- Takes torque from the first carrier of a two-stage planetary gearbox and drives the second planets.
- Datum: the carrier's rear face. The carrier is 3.5 mm thick. Its centre hole has a 21-tooth form, module 0.5, shift +0.3, 11 mm over the tips and 9.55 at the root, 0.02 mm tight on the flanks.
- Three planets, 21 teeth, module 0.5, 20°, shift -0.3, stand 10.5 mm off the axis, from 4.2 to 12.2 mm.
- A loose washer with a 12.2 mm hole lies on the carrier.
- The output shaft's end is at 12.3 mm and turns slower.
- 1.7 N m and 106 N a mesh at the peak; 450 rpm, both ways; greased.
- Quantity: 10,000 a year.

The carrier's hole already has a 21-tooth form, and planets of 21 teeth at 10.5 mm centres also call for a 21-tooth sun. So one set of teeth can be hobbed right through and serve as both gear and spline.

The blank is turned from 16MnCr5. Over the first 3.5 mm the tips are ground to 11.02 mm for the press in the carrier. Beyond that they stand at 11.8 mm, and this step stops the gear against the carrier's front face. It also passes the washer's 12.2 mm hole.

Total length is 12.1 mm, 0.2 mm short of the output shaft, so the two touch only when the carrier floats fully forward. The planets still have about 7.5 mm of full-height tooth to run on.

The running teeth are case-hardened for wear. The splined end is stopped off and stays tough, since it has to be pressed. The gear is solid, as nothing passes through it.

CAD program (CadQuery, mm):

```python
"""Second sun gear."""

import math
import cadquery as cq

LEAD_IN = 0.3  # chamfer of bores, spigots and shaft ends
PRESS = 0.02
RING_L = 41
FLANGE_L = 11.5
Z_RING = -FLANGE_L
Z_ADAPTER = Z_RING - RING_L
OUTPUT_BEARING = (8, 22, 7, 12.5, 19.2)  # 608 ZZ C3
OUTPUT_BEARING_W = OUTPUT_BEARING[2]
SPACER_L = 9
Z_FRONT_BEARING = 1.5 - OUTPUT_BEARING_W
Z_REAR_BEARING = Z_FRONT_BEARING - SPACER_L - OUTPUT_BEARING_W
ADAPTER_SEAT_L = 7.4
MODULE, PRESSURE_ANGLE, SHIFT = 0.5, 20, 0.3  # suns are shifted out, planets and ring in
SUN2_TEETH = 21
BACKLASH = 0.025  # off each wheel's tooth
ROOT_ROUND = 0.1
TOOTH_CHAMFER = 0.2
PLANET1_W = 5
CARRIER1_T = 3.5
CARRIER2_T = 5
SPLINE_D = 11
SIDE_PLAY = 0.1
STRIP = 0.46  # stage washer, thrust plate and brush guides
HEAD_COLLAR = 1
Z_CARRIER2 = Z_REAR_BEARING - HEAD_COLLAR - CARRIER2_T
Z_THRUST = Z_ADAPTER + ADAPTER_SEAT_L - STRIP
Z_PLANET1 = Z_THRUST + STRIP + 2 * SIDE_PLAY
Z_CARRIER1 = Z_PLANET1 + PLANET1_W + SIDE_PLAY
SUN2_L = Z_CARRIER2 - 2 * SIDE_PLAY - Z_CARRIER1


def polar(r, angle):
    return r * math.cos(math.radians(angle)), r * math.sin(math.radians(angle))


def tip_d(teeth, shift):
    return MODULE * (teeth + 2 + 2 * shift)


def root_d(teeth, shift):
    return MODULE * (teeth - 2.5 + 2 * shift)


def flank(teeth, shift, thinned, inner, outer, steps=4):
    """(radius, half angle) along an involute flank; it is radial inside the base circle."""
    alpha = math.radians(PRESSURE_ANGLE)
    base = MODULE * teeth / 2 * math.cos(alpha)
    at_base = (math.pi / 2 + 2 * shift * math.tan(alpha) - thinned / MODULE) / teeth + math.tan(alpha) - alpha
    last = math.sqrt((outer / base) ** 2 - 1)
    rolls = [last * math.sqrt(k / steps) for k in range(steps + 1)]
    points = [(base * math.hypot(1, t), math.degrees(at_base - t + math.atan(t))) for t in rolls]
    return [(inner, math.degrees(at_base)), *points]


def toothed(teeth, shift, thinned, root, tip, rounded=ROOT_ROUND):
    """Outline of a spur gear with a tooth on +x."""
    side, step = flank(teeth, shift, thinned, root / 2 + rounded, tip / 2), 360 / teeth
    foot_r, foot_angle = side[0]
    outline = cq.Workplane("XY").moveTo(*polar(foot_r, -foot_angle))
    for k in range(teeth):
        left, right = ([polar(r, k * step + way * a) for r, a in side] for way in (-1, 1))
        outline = (
            outline.lineTo(*left[1])
            .spline(left[2:], includeCurrent=True)
            .threePointArc(polar(tip / 2, k * step), right[-1])
            .spline(right[-2:0:-1], includeCurrent=True)
            .lineTo(*right[0])
            .threePointArc(polar(root / 2, (k + 0.5) * step), polar(foot_r, (k + 1) * step - foot_angle))
        )
    return outline.close()


tip, root = tip_d(SUN2_TEETH, SHIFT), root_d(SUN2_TEETH, SHIFT)
spline_r = (SPLINE_D + PRESS) / 2

blank = (
    cq.Workplane("XZ")
    .polyline([
        (0, 0),
        (spline_r - LEAD_IN, 0),
        (spline_r, LEAD_IN),
        (spline_r, CARRIER1_T),
        (tip / 2, CARRIER1_T),
        (tip / 2, SUN2_L - TOOTH_CHAMFER),
        (tip / 2 - TOOTH_CHAMFER, SUN2_L),
        (0, SUN2_L),
    ])
    .close()
    .revolve(360, (0, 0, 0), (0, 1, 0))
)
teeth = toothed(SUN2_TEETH, SHIFT, BACKLASH, root, tip + 0.04).extrude(SUN2_L)

result = blank.intersect(teeth)
```
